To calm the flutter of a belt tensioner's arm, this part turns with the arm and rubs on a fixed steel plate. The arm gives it a flat seat in a recess 45 mm across, with six drilled holes of 3.5 mm, 2.5 mm deep, on a 39 mm circle; the middle must stay free out to 24 mm across for a bushing. The plate is 44 mm across, lies 3 mm above the seat and presses with about 530 N. About 2 N m of friction is wanted, without backlash, as the arm rocks by a few degrees for years between −40 and 120 °C. Each tensioner takes one, which makes 200,000 a year.

Steady friction against steel without scoring it calls for a plain plastic, so the ring is moulded in PA6 without glass. It is 35 mm inside, 43 mm outside and 3 mm thick, centred on the hole circle. With friction of 0.2, it gives 530 N × 0.2 × 19.5 mm = 2.1 N m. Once bedded in, the face has 490 mm², so the pressure is only 1.1 MPa.

The rubbing face is crowned by 0.1 mm. Contact therefore starts at the middle of the ring's width, at a known radius, and not on an edge.

Six studs of 3.6 mm are pressed into the 3.5 mm holes, which removes all backlash when the arm reverses. Each carries only about 18 N. They are 2 mm long, so they don't reach the bottom of their holes, and their tips are chamfered to enter. All of them lie along the mould's draw.

The model, in CadQuery:

```python
"""Friction ring. Its studs are pressed into the arm, and its crown rubs on the clamp plate."""

import cadquery as cq

CHAMFER = 0.3
RIBS = 6
RING_R, RING_W, RING_T, CROWN = 19.5, 4, 3, 0.1
STUD_D = 3.5
STUD_L = 2
STUD_GRIP = 0.1

inner, outer, stud = RING_R - RING_W / 2, RING_R + RING_W / 2, (STUD_D + STUD_GRIP) / 2

ring = (
    cq.Workplane("XZ")
    .moveTo(inner, RING_T - CROWN)
    .lineTo(inner, 0)
    .lineTo(outer, 0)
    .lineTo(outer, RING_T - CROWN)
    .threePointArc((RING_R, RING_T), (inner, RING_T - CROWN))
    .close()
    .revolve(360, (0, 0, 0), (0, 1, 0))
)
studs = (
    cq.Workplane("XY")
    .polarArray(RING_R, 0, 360, RIBS)
    .circle(stud)
    .extrude(-STUD_L)
    .faces("<Z")
    .edges()
    .chamfer(CHAMFER)
)

result = ring.union(studs)
```
